This is the upright wall of a tank for 74 °C water, in use all day with hard water and clay. Below, it is joined watertight to a floor pan, 364 x 310 mm inside with 54 mm corners; 323 mm above the pan's edge it meets the underside of a rim with a mouth of the same size and shape. The tank hangs by this wall, which so carries 500 N of water, packs and rack, and a wire rack is lifted out past its inner face. Yearly need: 2,000.

1 mm sheet is strong enough: 500 N on a girth of 1,258 mm is 0.4 MPa. The water's push on the flat sides counts for more. With the tank brimful it is 0.0031 MPa at the pan's edge, and an upright strip 1 mm wide, held only at pan and rim, bends with 0.064 x 0.0031 x 323² = 21 N mm, or about 125 MPa. The corners help to hold the real wall, and 304 yields above 150 MPa at 74 °C. Corrosion, leaks and a smooth inside matter more. I take 1 mm 304 stainless, laser cut as one strip 323 mm wide, with its four corners rolled to 54 mm inside, an easy radius for this thickness.

The inside matches the pan and the rim's mouth, so the rack has no step to catch on and clay no ledge to settle on. The wall butts against both, which keeps the welds simple to reach.

One upright TIG seam closes it, in the middle of the rear right corner. That makes a single vertical weld under water, to be leak tested with the two round the edges, and passivated after welding.

CAD program (CadQuery, mm):

```python
"""Tank wall, in its place in the product.

z = 0 is the table under the product's feet, the pan's edge is at z = 130, and the rear is +Y.
"""

import cadquery as cq

T = 1
SEAM = 0.1  # root gap of the upright butt welds
TOP = 466
RECESS = 12
LEDGE = TOP - RECESS
TANK_W, TANK_D, TANK_R = 364, 310, 54
FLOOR = 105
PAN_H = 25
width = TANK_W + 2 * T
depth = TANK_D + 2 * T
corner = TANK_R + T
z0 = FLOOR + PAN_H
z1 = LEDGE - T
seam_side = 1

outer = (
    cq.Workplane("XY", origin=(0, 0, z0))
    .rect(width, depth)
    .extrude(z1 - z0)
    .edges("|Z")
    .fillet(corner)
)
inner = (
    cq.Workplane("XY", origin=(0, 0, z0))
    .rect(width - 2 * T, depth - 2 * T)
    .extrude(z1 - z0)
    .edges("|Z")
    .fillet(corner - T)
)
seam = (
    cq.Workplane(
        "XY",
        origin=(seam_side * (width / 2 - corner), seam_side * (depth / 2 - corner), z0),
    )
    .transformed(rotate=(0, 0, 45))
    .rect(2 * corner + 2, SEAM)
    .extrude(z1 - z0)
)

result = outer.cut(inner).cut(seam)
```
